- Carries a foam tube carousel on a mixer's moving plate, and shields the drive below from splashes. It orbits at radius 1.5, up to 2,000 rpm, without spinning.
- Datum: the plate's top face and axis.
- Plate: 88 across, 8 thick, six M4 threads at radius 38.5 (30°, 90° and so on).
- Carousel: underside at +3, 47 high, bore 123. It has twelve keyways 3 wide and 17 high, out to radius 66, at 15°, 45° and so on.
- A counterweight of radius 32 turns above the plate; the hub must lift off over it.
- A cap rests on the hub at +50.5. Its two barbs, at 0° and 180°, are 11 wide, begin at +34, reach radius 60.4 and hook at +39.
- Fixed well around the drive: floor at -63; collar of bore radius 56.6 up to -57; chimney of radius 48.7 up to -38.
- Load: 100 N sideways at +26, circling.
- 2,000 a year; ethanol wipes.

Drum, flange and splash column share one axis, so they are one injection moulding in ABS. It parts at the flange; two slides form the windows for the cap's barbs.

The drum is 124 mm across at the foot, 0.5 mm a side over the foam's bore, and tapers by 0.5°. The grip therefore fades toward the top and the carousel comes off by hand. Twelve ribs enter the keyways and stop it creeping round. The flange, 134 mm across, carries its underside.

Below, the column hangs between chimney and collar and ends 1.5 mm above the floor. While it orbits it keeps 1.8 mm from the chimney and 1.2 mm from the collar, so splashes meet a labyrinth.

A ring 5 mm deep centres the hub on the plate's rim. The web's opening of 65.6 mm passes the counterweight. The screw holes are 5.9 mm, to take pressed-in 6 mm steel sleeves: screws tightened on plastic alone would loosen as it creeps.

The part in build123d (millimetres):

```python
"""Hub. Z = 0 lies 108 mm below the plate's top face, which is at WEB_Z."""

import math
from build123d import *

LOW = (Align.CENTER, Align.CENTER, Align.MIN)


def polar(r, *angles):
    return [(r * math.cos(math.radians(a)), r * math.sin(math.radians(a))) for a in angles]


def at(places, z=0, turn=Location()):
    return [Pos(x, y, z) * turn for x, y in places]


def lean(height, degrees):
    return height * math.tan(math.radians(degrees))


WALL = 3
DRAFT = 1
CROWN_Z = 97
WELL = [(108, 45), (112.5, 70), (114.5, CROWN_Z)]  # radius and height, floor to rim
FLOOR_R, FLOOR_Z = WELL[0]
TOWER_Z = 75
POST_H = 25
MOVING_PLATE_D = 88
PLATE_T = 8
PLATE_Z = TOWER_Z + POST_H
WEB_Z = PLATE_Z + PLATE_T
WEIGHT_R = 32
COLUMN_R, COLUMN_Z, FLANGE_R, DRUM_R, HUB_DRAFT = 54.5, FLOOR_Z + 1.5, 67, 62, 0.5
HUB_SCREWS, SLEEVE_D = polar(38.5, *range(30, 360, 60)), 6  # they tighten on steel sleeves
FOAM_Z, FOAM_H = WEB_Z + WALL, 47  # firm cross-linked PE foam of 70 kg/m3
SPLINE_R, SPLINE_W, SPLINE_H = 66, 3, 17  # a rib on the drum enters each of the foam's keyways
DRUM_Z = FOAM_Z + FOAM_H + 0.5
DRUM_BORE = DRUM_R - WALL + lean(DRUM_Z - FOAM_Z, HUB_DRAFT)
CATCH_W = 11
CATCH_Z = (142, 147)
CATCH_WINDOW = (CATCH_W + 0.6, CATCH_Z[0] - 0.5, CATCH_Z[1] + 0.1)  # width, sill and lintel in the drum
POCKETS = 12


def hub_section():
    down, up = lean(WEB_Z - COLUMN_Z, HUB_DRAFT), lean(DRUM_Z - FOAM_Z, HUB_DRAFT)
    bore, opening, rim = COLUMN_R - WALL, WEIGHT_R + 0.8, MOVING_PLATE_D / 2 + 0.3  # it lifts off over the counterweight
    centring_ring = [(rim, WEB_Z), (rim + 0.05, WEB_Z - 4), (rim + 0.6, WEB_Z - 5), (rim + 1.9, WEB_Z - 5), (rim + 2, WEB_Z)]
    return [(opening, WEB_Z), *centring_ring, (bore, WEB_Z), (bore + down, COLUMN_Z), (COLUMN_R - down, COLUMN_Z), (COLUMN_R, WEB_Z), (FLANGE_R, WEB_Z), (FLANGE_R, FOAM_Z),
            (DRUM_R, FOAM_Z), (DRUM_R - up, DRUM_Z), (DRUM_BORE, DRUM_Z), (DRUM_R - WALL, FOAM_Z), (opening + 0.1, FOAM_Z)]


def splines():
    root = DRUM_R - WALL + 0.4
    with BuildSketch() as ribs, PolarLocations((root + SPLINE_R) / 2, POCKETS, 180 / POCKETS):
        SlotOverall(SPLINE_R - root, SPLINE_W)
    return ribs.sketch


with BuildPart() as hub:
    with BuildSketch(Plane.XZ) as section:
        Polygon(*hub_section(), align=None)
        fillet(section.vertices().filter_by(lambda v: (round(v.X, 1), round(v.Y, 1)) in ((COLUMN_R, WEB_Z), (DRUM_R - WALL, FOAM_Z))), 1)
    revolve(axis=Axis.Z)
    with BuildSketch(Plane.XY.offset(FOAM_Z)):
        add(splines())
    extrude(amount=SPLINE_H - 1, taper=DRAFT)
    with Locations(*at(HUB_SCREWS, FOAM_Z)):
        Hole(SLEEVE_D / 2 - 0.04, WALL)
    width, sill, lintel = CATCH_WINDOW
    with Locations((0, 0, sill)), PolarLocations(DRUM_R - 1, 2):
        Box(6, width, lintel - sill, align=LOW, mode=Mode.SUBTRACT)

result = hub.part
```
